A flat water tank on a window robot may stand on any of its four sides. It has an outlet in each of two opposite corners, and a gravity valve picks the lower one. This part is the valve's housing, under the tank, with its bore along the diagonal between the outlets.

- Above: clear copolyester film with three ports in line, 6 mm apart; the outer two come from the outlets, the middle one goes to the pumps. Pegs of 1.7 mm reach 0.9 mm below the film at (10, −3.1) and (−10, 3.1) from the middle port.
- Inside: two 7 mm steel balls with a 1 × 8 mm pin between them.
- Two soft seat caps: 4.7 mm inside, 7.4 mm outside, 1.5 mm long, face 0.5 mm thick with a 1.8 mm hole.
- End discs: 7.8 × 1.5 mm.
- Pocket: 28 × 11.2 mm, 10.6 mm deep.
- Suction up to 12 kPa; both seats must never shut together.
- 60,000 a year.

The pin decides the lengths. Each spigot ends 3.2 mm from the middle, so a seat's face lies at 3.7 mm and a shut ball's centre at 7.08 mm. Pin and balls together need 15 mm between centres, so when one ball is shut the other stands at least 0.84 mm off its seat, and 1.32 mm when it has rolled against its end disc.

Each ball rolls in a 7.2 mm room, which guides it within 0.1 mm of the seat's centre. The seat caps push over 5 mm spigots and are squeezed between spigot and bore. Round the pin, the 1.8 mm hole leaves 1.8 mm² for water.

Outside, the body is 26.8 × 10 mm: flat on top for gluing under the film, round below. Two shallow holes take the pegs, and recesses at the ends take the discs.

I mould it in clear copolyester, like the film, so that a UV-curing glue can set through it. Two slides form the rooms and meet under the middle port.

The part in CadQuery (millimetres):

```python
"""Selector body. Two balls with a pin between them roll downhill: the upper one shuts the outlet that lies in air, and keeps the lower one off its seat.
The origin is on the bore's axis, under the middle port; x runs along the bore, and the film lies on the flat top at z = 5."""

import math
import cadquery as cq


def opposed(*spots):
    """The places, and the same again after half a turn about the origin."""
    return [*spots, *[(-x, -y) for x, y in spots]]


def lean(height, angle):
    return abs(height) * math.tan(math.radians(angle))


SELECTOR_L = 26.8
SELECTOR_W = 10
SELECTOR_PORTS, SELECTOR_PEGS = [(x, 0) for x in (6, 0, -6)], opposed((10, -3.1))
SELECTOR_BORE = 7.2
SELECTOR_PLUG_D = 7.8
SELECTOR_PLUG_T = 1.5
SEAT_FOOT, SEAT_FACE, SEAT_T, SEAT_HOLE, SEAT_SPIGOT = 2, 3.7, 0.5, 1.8, 5


def selector_bore(side):
    """One half of it: the pin's guide, the seat's dished spigot, the ball's room and the plug's recess."""
    end, bore, spigot, tip = SELECTOR_L / 2, SELECTOR_BORE / 2, SEAT_SPIGOT / 2, SEAT_FACE - SEAT_T
    back, mouth, hole = end - SELECTOR_PLUG_T, SELECTOR_PLUG_D / 2 + 0.1, SEAT_HOLE / 2
    half = [(0, 0), (0, hole), (tip - 0.4, hole), (tip - 0.4, 1.4), (tip, spigot - 0.5), (tip, spigot), (SEAT_FOOT, spigot), (SEAT_FOOT, bore - 0.05), (back, bore + 0.05),
            (back, mouth), (end - 0.3, mouth), (end, mouth + 0.3), (end, 0)]
    return cq.Workplane("XY").polyline([(side * x, r) for x, r in half]).close().revolve(360, (0, 0, 0), (1, 0, 0))


r = SELECTOR_W / 2
body = (
    cq.Workplane("YZ")
    .moveTo(-r, 0)
    .threePointArc((0, -r), (r, 0))
    .lineTo(r - lean(r, 1), r)
    .lineTo(lean(r, 1) - r, r)
    .close()
    .extrude(SELECTOR_L / 2, both=True)
)
for side in (1, -1):
    body = body.cut(selector_bore(side))

result = (
    body.faces(">Z").workplane(origin=(0, 0, 0))
    .pushPoints(SELECTOR_PORTS[::2]).hole(2.5, r)
    .pushPoints(SELECTOR_PORTS[1:2]).hole(1.6, r)
    .pushPoints(SELECTOR_PEGS).hole(1.9, 1)
)
```
